- Job: hold the cylinder that pushes a picker's carriage along two rods. The setter shifts it along the rods and locks it by hand.
- Datum: cylinder axis, on the face where the cylinder's shoulder seats; x toward the carriage.
- Rods: ground steel, 20 mm, at y ±86, z 0.
- Cylinder: nose M22 × 1.5, 16 mm long.
- Shock absorber: M14 × 1.5, parallel to it at y 32, adjustable, with a lock nut on the datum face.
- A clip for a 12 mm bundle of tubes, with an M4 screw, at the lower edge, y −34. The tubes must leave it slanting downward.
- Side rails leave 226 mm between their flanges.
- Load: 157 N along the rods.
- 400 a year; oily air.

Each rod's clamp has to hold about 79 N, yet the bar must slide freely once released. I bore it 20.08 mm for the 20 mm rods and slit it from each bore to the end. An M6 hand lever closes each slit. A solid bar would hardly bend over that play, so a 6 mm relief hole opens into each bore opposite the slit and the clamp flexes there.

The shape is a flat bar with holes, 222 × 40 × 16 mm, so it is milled from 6061; a casting would save little and still need every hole bored. Sixteen millimetres matches the cylinder's nose. The ends stay 2 mm clear of the rails.

Both threads are cut through, so the absorber can be screwed to its setting. A 7 mm bevel on the lower edge carries the clip at 45 degrees and aims the tubes down. The bar is anodised with the bores masked, which keeps their size.

The model, in FreeCAD:

```python
"""Crossbar."""

import FreeCAD as App
import Part
from FreeCAD import Vector

X = Vector(1, 0, 0)
Z = Vector(0, 0, 1)
PITCH = {4: 0.7}

BOTH = (-1, 1)
SLIT = 2
ROD_D, ROD_Y = 20, 86
CROSSBAR_T = 16
CROSSBAR_HALF = 111
CLAMP_H = 40
LEVER_Y = 103
FRONT_DAMPER_Y = 32
SLIDE_BORE = ROD_D + 0.08  # the rods are ground to size, so the play is in the bar's bores, which stay bare
LOOP_CLIP_Y = -34
CLIP_FLAT = 7
CLIP_FLAT_ENDS, CLIP_FLAT_OUT = [(LOOP_CLIP_Y + y, -CLAMP_H / 2) for y in (-6, 18)], 0.5  # it runs out in cones, whose axes stand so far off the edge


def hole(spot, along, d, depth):
    """A cylinder from just outside the hole's mouth to its depth."""
    return Part.makeCylinder(d / 2, depth + 0.5, spot - along * 0.5, along)


def oblong(a, b, r, x):
    """A round-ended slot between two centres (y, z), at height x."""
    (ya, z), (yb, _) = a, b
    low_a, low_b = Vector(x, ya, z - r), Vector(x, yb, z - r)
    high_a, high_b = Vector(x, ya, z + r), Vector(x, yb, z + r)
    return Part.Wire([
        Part.LineSegment(low_a, low_b).toShape(),
        Part.Arc(low_b, Vector(x, yb + r, z), high_b).toShape(),
        Part.LineSegment(high_b, high_a).toShape(),
        Part.Arc(high_a, Vector(x, ya - r, z), low_a).toShape(),
    ])


bar = Part.makeBox(CROSSBAR_T, 2 * CROSSBAR_HALF, CLAMP_H, Vector(0, -CROSSBAR_HALF, -CLAMP_H / 2))
bar = bar.makeFillet(2, [e for e in bar.Edges if abs(e.Length - CROSSBAR_T) < 1e-6])

for j in BOTH:
    y = min(j * ROD_Y, j * CROSSBAR_HALF)
    bar = bar.cut(Part.makeBox(CROSSBAR_T, CROSSBAR_HALF - ROD_Y, SLIT, Vector(0, y, -SLIT / 2)))

# the flat for the loop clip, at 45 degrees
ends = [(y, z - CLIP_FLAT_OUT) for y, z in CLIP_FLAT_ENDS]
flat_r = CLIP_FLAT + CLIP_FLAT_OUT
flat_depth = CLIP_FLAT + CLIP_FLAT_OUT / 2
bar = bar.cut(Part.makeLoft([oblong(*ends, flat_r, 0), oblong(*ends, flat_r - flat_depth, flat_depth)], True, True))

for j in BOTH:
    bore_at = Vector(0, j * ROD_Y, 0)
    relief_at = Vector(0, j * (ROD_Y - 12), 0)
    bore = hole(bore_at, X, SLIDE_BORE, CROSSBAR_T)
    relief = hole(relief_at, X, 6, CROSSBAR_T)  # opposite the slits: the clamps bend here, and shut over that play
    # seams towards the slit
    bore.rotate(bore_at, X, -90 * j)
    relief.rotate(relief_at, X, -90 * j)
    bar = bar.cut(bore).cut(relief)

# threads
bar = bar.cut(hole(Vector(0, 0, 0), X, 22, CROSSBAR_T))
bar = bar.cut(hole(Vector(0, FRONT_DAMPER_Y, 0), X, 14, CROSSBAR_T))

# levers: clearance above the slit, M6 below it
for j in BOTH:
    bar = bar.cut(hole(Vector(CROSSBAR_T / 2, j * LEVER_Y, CLAMP_H / 2), -Z, 6.6, CLAMP_H / 2))
    bar = bar.cut(hole(Vector(CROSSBAR_T / 2, j * LEVER_Y, 0), -Z, 6, CLAMP_H / 2))

# M4 for the loop clip, its core drilled deeper than the thread
clip_at = Vector(CLIP_FLAT / 2, LOOP_CLIP_Y, (CLIP_FLAT - CLAMP_H) / 2)
clip_along = (X + Z).normalize()
bar = bar.cut(hole(clip_at, clip_along, 4, 9))
bar = bar.cut(hole(clip_at, clip_along, 4 - PITCH[4], 9 + 3 * PITCH[4]))

result = bar
Part.show(result)
```
